Design the body of a spring buffer that lets a forging manipulator's tong carrier move 50 mm either way lengthwise.

One coil spring lies inside, 105 mm outside diameter and 310 mm long as fitted, between shoulders on two end pieces. The plug at the rear end reaches 60 mm in and stays for good. The cap at the front end reaches 40 mm in, carries the rod's guide bush, and must come off by hand tools when a spring is changed. Both end pieces will be made to suit your diameters.

The spring pushes with 6 kN at rest and 20 kN at full travel. A hard blow can bottom it, so allow 100 kN pulling cap and plug apart. The outside sees heat and scale. We make twelve a year.

Length comes first: 60 + 310 + 40 = 410 mm, so that both shoulders just meet the spring.

Drawn S355 tube of 130 × 110 mm needs no boring along its length. It clears the spring by 2.5 mm all round, enough for the coils to grow slightly when squeezed, yet close enough to keep them in line.

The cap screws in, so it comes off with a pin spanner. Its M114 × 2 thread is cut inside the tube's front end, in a recess 48 mm deep that leaves run-out behind the thread. The tube is weakest there, with 8 mm of wall and 3,066 mm². At 100 kN that is 33 MPa, so a thicker tube would gain nothing.

The rear end has a 3 mm chamfer outside for the plug's weld. The lathe only faces the ends and cuts the recess and thread.

The model, in CadQuery:

```python
"""Buffer tube."""

import cadquery as cq

BUFFER_D = 130
BUFFER_BORE = 110
BUFFER_L = 410
BUFFER_THREAD = (114, 40)


thread, depth = BUFFER_THREAD
tube = (
    cq.Workplane("XY")
    .circle(BUFFER_D / 2)
    .extrude(BUFFER_L)
    .faces("<Z")
    .edges()
    .chamfer(3)
    .faces(">Z")
    .workplane()
    .cboreHole(BUFFER_BORE, thread, depth + 8)
    .faces(">Z")
    .edges()
    .chamfer(0.5)
)

result = tube
```
